While the motor starts in star, one contactor joins three winding ends. Design the conductor that ties its three poles together on one side. The motor is rated 30 A and draws about six times that when started direct; star cuts this to a third, so the conductor carries about 60 A a pole for the seconds of a start. We need 20,000 a year, one per starter.

Zero is the middle terminal screw's axis, on the front face of the fixed contact; y runs out of the contactor. The other terminals are 11.3 mm to each side, in the same plane.

In each terminal an M5 screw, tightened to 3 N m, presses the conductor on the contact. The clamp is 6.2 mm wide inside, from y −4 to 4, with 2.2 mm free in front of the contact. A wall stands at y −4.2. The housing ends at y 11.5.

Outside it, a plastic cap from y 11.6 to 21 is moulded round the conductor. It needs 0.8 mm of plastic on the housing's side and 3 mm on the outside.

The three terminals lie in one plane, so the comb is a flat blank of 1.5 mm copper with no bends, tinned after blanking.

Each prong is 5 mm wide in a 6.2 mm clamp, and 1.5 mm thick in the 2.2 mm before the contact, so all three slide in together. They reach 3.8 mm past the screws' axes and stop 0.4 mm short of the wall. Their ends taper to 3.4 mm, which helps three prongs find three clamps at once.

The spine that joins them lies outside the housing, from y 12.4 to 18. That uses the cap's depth less its 0.8 and 3 mm of plastic, and makes the spine 5.6 mm wide.

The full prongs are the smallest section on the current's way: 60 A / (5 x 1.5 mm) = 8 A/mm². That is too much for steady service, but it warms copper by only about 0.3 K a second, so a start of 10 s adds some 3 K. Corners are rounded to 0.7 mm.

The part in build123d (millimetres):

```python
"""Star comb. The brief's zero lies at x = 0, y = SCREW_Y, z = PAD_TOP."""

from math import radians, tan
from build123d import *

DRAFT = 0.5
POLE_PITCH = 11.3
SCREW_Y = 31
PAD_TOP = 76
CLAMP_L = 8
SLAB_Y = (42.6, 47.6)
STAR_Y = 52
LINK_T = 1.5
LINK_R = 1.2
PRONG_W = 5
JOGGLE_Y = 39
JOGGLE_ANGLE = 60
PRONG_Z = PAD_TOP + LINK_T / 2
KEEP = Mode.INTERSECT
SIDE_VIEW = Plane.YZ
POLES = [Pos(POLE_PITCH * i, 0) for i in (-1, 0, 1)]


def mirrored(half):
    """An outline from its right half."""
    return half + [(-x, y) for x, y in reversed(half)]


def drafted(sketch, start, end, mode, angle, plane):
    """Extrudes a sketch that has its full size at start, and narrows towards end."""
    neutral = plane.offset(start)
    with BuildPart() as body:
        extrude(neutral * sketch, end - start, dir=plane.z_dir)
        if angle:
            sides = [face for face in body.faces() if abs(face.normal_at().dot(plane.z_dir)) < 0.5]
            draft(sides, neutral, angle if end > start else -angle)
    add(body.part, mode=mode)


def prism(outline, start, end, mode=Mode.ADD, angle=DRAFT, plane=Plane.XY, corner=0):
    with BuildSketch() as shape:
        with BuildLine():
            Polyline(outline, close=True)
        make_face()
        if corner:
            fillet(shape.vertices(), corner)
    drafted(shape.sketch, start, end, mode, angle, plane)


def block(x0, x1, y0, y1, start, end, mode=Mode.ADD, angle=DRAFT, plane=Plane.XY, corner=0):
    prism([(x0, y0), (x1, y0), (x1, y1), (x0, y1)], start, end, mode, angle, plane, corner)


def bent_strip(path, t, r, x0, x1):
    """Strip from x0 to x1 along a middle line of (y, z) points, with the inner radius r."""
    with BuildPart() as strip:
        with BuildSketch(SIDE_VIEW.offset(x0)):
            for side in (Side.LEFT, Side.RIGHT):
                with BuildLine():
                    FilletPolyline(path, radius=r + t / 2)
                    offset(amount=t / 2, side=side)
                make_face()
        extrude(amount=x1 - x0, dir=(1, 0, 0))
    add(strip.part)


def joggle(spine):
    """The two corners of a link's middle line, from its prong to its spine."""
    run = (spine - PRONG_Z) / 2 / tan(radians(JOGGLE_ANGLE))
    return (JOGGLE_Y - run, PRONG_Z), (JOGGLE_Y + run, spine)


places = [pole.position.X for pole in POLES]
spine = PRONG_Z
top = STAR_Y - 3

x, tip = PRONG_W / 2, SCREW_Y - CLAMP_L / 2 + 0.2
prong = [(x, SLAB_Y[0] + 0.8), (x, tip + 1.5), (x - 0.8, tip)]
plan = [(place + u, y) for place in reversed(places) for u, y in mirrored(prong)][1:-1] + [(places[0] - x, top), (places[-1] + x, top)]
with BuildPart() as link:
    if spine > PRONG_Z:
        bent_strip([(25, PRONG_Z), *joggle(spine), (top + 2, spine)], LINK_T, LINK_R, places[0] - 6, places[-1] + 6)
    else:
        block(places[0] - 6, places[-1] + 6, 25, top + 2, PAD_TOP, PAD_TOP + LINK_T, angle=0)
    prism(plan, 70, 90, KEEP, 0, corner=0.7)

result = link.part
```
